- Job: the clear window of a small drone's left headlight. It should glow over its whole face from one LED.
- Datum: aircraft centreline, midway between the rotor pairs, ground level; x left, y aft, z up, mm.
- Nose: its slanted face passes through (26, −78.1, 56.6), with outward normal (0.49, −0.81, 0.32). The pocket, seen from the front, has corners (x, z) at (23.0, 53.5), (28.9, 53.5), (28.1, 58.8), (26.1, 62.5) and (24.5, 59.0), with radii 0.6, 0.6, 3, 1.2 and 3.
- The pocket's ledge lies 0.65 behind the face, and the window is glued to it. A silvered dish lies 1.1 deeper, with a 3.3 hole along y at (25.7, 55.8).
- LED: on that hole's axis, on a board whose front is at y −68.5; leave it 1 mm.
- The nose hits things first. 100,000 a year.

The LED sits about 10 mm behind the window, so an ordinary flat lens would show one bright dot. I let the lens reach back as a light pipe, 3 mm across and slightly tapered, through the hole in the dish. It ends at y −69.8, which is 1.3 mm in front of the board. With a polished outside that is not enough: light in the pipe runs within 39° of its axis and leaves less than 2 mm above the pipe, while the window's tip lies 3.7 mm above it. The window would show a bright patch and a dark tip. So I make the plate's whole outside matt, which scatters part of the light back to the silvered dish, and from there it comes forward over the rest of the face. A matt window looks frosted, though, and not clear as the brief asks, so the buyer must settle that before the mould is cut. How evenly it glows is still to be tried on a first moulding with its LED.

The plate fills the pocket with 0.05 mm of play and rests on the ledge. Its outside is part of a sphere of 22 mm radius, 1 mm proud in the middle and still about 0.5 mm proud at the rounded top corner. The middle is thus 1.65 mm thick.

Clear polycarbonate survives knocks that would crack acrylic. It is injection moulded in steel that is polished except for the matt outside, with pocket sides and pipe all drawn along y, so that plate and pipe come out as one piece.

The part in OpenSCAD (millimetres):

```openscad
// Left headlight lens. A headlight's lens, slightly domed, with its light pipe.

$fn = 96;

DEEP_DRAFT = 0.6;
LAMP_FACE = [[26, -78.1, 56.6], [0.49, -0.81, 0.32]];  // point, normal
LENS = [[23.0, 53.5, 0.6], [28.9, 53.5, 0.6], [28.1, 58.8, 3], [26.1, 62.5, 1.2], [24.5, 59.0, 3]];  // x, z, corner
LENS_SEAT = 0.65;
LENS_CROWN = 1.0;
LAMP_AT = [25.7, 55.8];  // each lens reaches back to its LED as a light pipe
PIPE_D = 3;
PIPE_END = -69.8;

radius = 22;
eps = 0.001;

function unit(v) = v / norm(v);
function spot(points, i) = let (p = points[i % len(points)]) [p[0], p[1]];

// A closed convex outline through (x, y, radius), counterclockwise, moved inward; its corner radii follow.
function outline(points, by = 0, steps = 24) = [
    for (i = [0 : len(points) - 1])
        let (
            here = spot(points, i),
            a = unit(spot(points, i + len(points) - 1) - here),
            b = unit(spot(points, i + 1) - here),
            between = acos(a * b),
            centre = here + unit(a + b) * points[i][2] / sin(between / 2),
            r = points[i][2] - by,
            from = atan2(a[0], -a[1])
        )
        for (k = [0 : steps])
            let (angle = from + (180 - between) * k / steps)
            centre + r * [cos(angle), sin(angle)]
];

// Outlines in x, z; levels are -y.
module front_view() {
    rotate([90, 0, 0]) children();
}

// Puts z = 0 on the lamp's face, with z along its normal.
module on_lamp_face() {
    n = unit(LAMP_FACE[1]);
    translate(LAMP_FACE[0])
        rotate([0, acos(n[2]), atan2(n[1], n[0])])
            children();
}

// All that lies outside the lamp's face, sunk by so much.
module beyond(sunk = 0, size = 90) {
    on_lamp_face()
        translate([-size / 2, -size / 2, -sunk])
            cube([size, size, size / 2]);
}

// The lens outline, widening toward the front by the draft.
module lens_pocket(play = 0, start = 74, end = 86) {
    intersection() {
        front_view()
            hull() {
                translate([0, 0, start])
                    linear_extrude(eps)
                        polygon(outline(LENS, play));
                translate([0, 0, end - eps])
                    linear_extrude(eps)
                        polygon(outline(LENS, play - (end - start) * tan(DEEP_DRAFT)));
            }
        beyond(LENS_SEAT);
    }
}

// Round light pipe, PIPE_D across at start, narrowing toward the LED.
module light_pipe(start = 80) {
    length = start + PIPE_END;
    front_view()
        translate([LAMP_AT[0], LAMP_AT[1], -PIPE_END])
            cylinder(h = length, r1 = PIPE_D / 2 - length * tan(DEEP_DRAFT), r2 = PIPE_D / 2);
}

// Sector of a ball, its crown in front of the lamp's face.
module dome(spread = 40) {
    on_lamp_face()
        translate([0, 0, LENS_CROWN - radius])
            rotate_extrude()
                polygon(concat(
                    [[0, 0]],
                    [for (a = [spread : -1 : 0]) radius * [sin(a), cos(a)]]
                ));
}

intersection() {
    union() {
        lens_pocket(0.05);
        light_pipe();
    }
    dome();  // this face is moulded matt
}
```
